Two video antennas stand on a drone's roof plate, and 200 craft a year need something to hold them. Each has a 3.2 mm stalk, a 12.5 mm cap ending 49.5 mm from its foot, and a thin lead with a plug up to 2.7 mm wide. Two M3 screws, 24 apart, come with 8 mm washers; a cable slot 8 wide runs on the centreline from 20.5 ahead of the screw line to 4.5 behind it. A lamp ahead can lean back over the mount, down to 40 above the plate at the screw line, and reaches 10 behind it. The antennas should not both point their ends at the pilot, and no tooling is paid for.

The sloping sockets would need a split mould, so I print the mount in PA12 powder.

Each antenna rises at 45° and leans back, 37° out to its own side. That puts about 50° between the two, so their weak ends never face the same way, and keeps the caps more than 10 behind the lamp's furthest reach.

The body is a chevron 6 high with round pads of 8.4 under the washers. Socket tubes, 6.5 outside, hold the stalks in 3.6 bores, which leaves 0.2 all round for glue. A shoulder 2.5 up the socket sets the depth. Below it the passage is 3.0, because one of 2.7 leaves no play for a plug of 2.7, and printed holes tend to come out small, so the plug would stick. At 3.0 it has 0.3 of play, and a shoulder of 0.1 is still left under the 3.2 stalk. The passage is to be tried with the plug on the first print. It comes out of the chevron's front face, nicking the lower edge by 0.2, over the rear end of the cable slot, so only about 3 of each lead shows.

CAD program (CadQuery, mm):

```python
"""Antenna mount."""

from math import cos, radians, sin
import cadquery as cq

M3_CLEAR = 3.2
PRINT_PLAY = 0.2  # more on each printed clearance hole
CUP_D = 8
MOUNT_X = 12
MOUNT_H = 6
MOUNT_BAR = ((2, 5), (9, -2), (14.5, 3), (5, 11.5))  # half of the chevron, from the line of the screws
ANTENNA_FOOT, ANTENNA_SPLAY, ANTENNA_RISE = (3, 5.5, 3), 37, 45
SOCKET_D, SOCKET_L = 6.5, 11
SOCKET_BORE, SOCKET_FLOOR, COAX_WAY = 3.6, 2.5, 3.0  # the way passes a U.FL plug of 2.7 with play, and still stops the stalk


def polar(r, angle):
    return r * cos(radians(angle)), r * sin(radians(angle))


def antenna_plane(side):
    """On the antenna mount, with z along the antenna."""
    flat, up = polar(1, ANTENNA_RISE)
    back, out = polar(flat, ANTENNA_SPLAY)
    return cq.Plane(origin=(side * ANTENNA_FOOT[0], *ANTENNA_FOOT[1:]), normal=(side * out, back, up))


mount = (
    cq.Workplane("XY")
    .polyline([*MOUNT_BAR, *((-x, y) for x, y in reversed(MOUNT_BAR))])
    .close()
    .extrude(MOUNT_H)
    .pushPoints([(MOUNT_X, 0), (-MOUNT_X, 0)])
    .circle(CUP_D / 2 + 0.2)
    .extrude(MOUNT_H)
)

for side in (1, -1):
    socket = cq.Workplane(antenna_plane(side)).workplane(offset=SOCKET_FLOOR)
    mount = mount.union(socket.circle(SOCKET_D / 2).extrude(SOCKET_L - SOCKET_FLOOR))

for side in (1, -1):
    bore = (
        cq.Workplane(antenna_plane(side))
        .workplane(offset=SOCKET_FLOOR)
        .circle(SOCKET_BORE / 2)
        .extrude(SOCKET_L)
    )
    coax_way = cq.Workplane(antenna_plane(side)).circle(COAX_WAY / 2).extrude(SOCKET_L / 2, both=True)
    mount = mount.cut(bore).cut(coax_way)

screw_holes = (
    cq.Workplane("XY")
    .pushPoints([(MOUNT_X, 0), (-MOUNT_X, 0)])
    .circle((M3_CLEAR + PRINT_PLAY) / 2)
    .extrude(MOUNT_H)
)

result = mount.cut(screw_holes)
```
